A paint-spraying booth stands on four legs. This piece joins two legs lengthwise, once low down and once higher up, where a removable drain pan slides on it.

- Legs: rectangular tube with 4 mm walls. The faces toward each other are 1,460 mm apart and 80 mm wide, of which the middle 64 mm is flat. Each leg has a row of 13 mm holes drilled through lengthwise, on its middle line; the lowest is centred 10 mm under the top of the upper piece.
- Pan: its two 2 mm thick end plates rest on the upper piece, each 5 mm from a leg. When the pan is half out, each puts 500 N there.
- The pan slides across the piece, so the top must be flat and free of fasteners.
- A cleaner may stand on the middle of the lower piece: 1 kN.
- Paint drips and wash water reach it.
- One design for both heights; 96 a year.

The span and a person's weight size this piece; the pan presses so close to the legs that it hardly bends it.

I use S235 rectangular tube, 80 mm high, 50 mm wide, with 3 mm walls, sawn square to 1,460 mm. It is welded between the legs and painted with them. A tube needs no bending or drilling.

Standing on edge, it has a section modulus of about 15,000 mm³. With 1 kN in the middle the moment is 365 N m, which gives about 24 MPa and a sag of some 0.5 mm.

The 50 mm width leaves 7 mm of the leg's flat on each side for the fillet weld. A tube as wide as the leg would end on its rounded corners. The top is plain, but the pan can drift 5 mm toward either leg, and a fillet weld on top would stand in its end plates' way. The upper piece is therefore welded at its sides and underside only, and its top joint is closed with paintable sealant, wiped flush.

As drawn, the legs' lowest holes open into the upper piece. Wash water can run in and stand some 60 mm deep on bare steel. I therefore ask the legs' designer, before any legs are made, to drill the lowest 13 mm hole through the leg's outer wall only, and to leave it out of the wall that the piece covers, where no bolt could pass anyway. One leg still serves both ends, turned round.

The model, in CadQuery:

```python
"""Stand rail."""

import cadquery as cq

STAND_X = 780
STAND_L = 100


def tube(dx, dy, dz, wall):
    """Rectangular tube about its middle, along its longest size."""
    size = (dx, dy, dz)
    k = size.index(max(size))
    w, h = size[(k + 1) % 3], size[(k + 2) % 3]
    along = ("|X", "|Y", "|Z")[k]
    end = cq.Workplane(("YZ", "ZX", "XY")[k]).workplane(offset=-size[k] / 2)
    bore = end.rect(w - 2 * wall, h - 2 * wall).extrude(size[k], combine=False).edges(along).fillet(wall)
    return end.rect(w, h).extrude(size[k], combine=False).edges(along).fillet(2 * wall).cut(bore)


def make_stand_rail():
    return tube(2 * STAND_X - STAND_L, 50, 80, 3)


result = make_stand_rail()
```
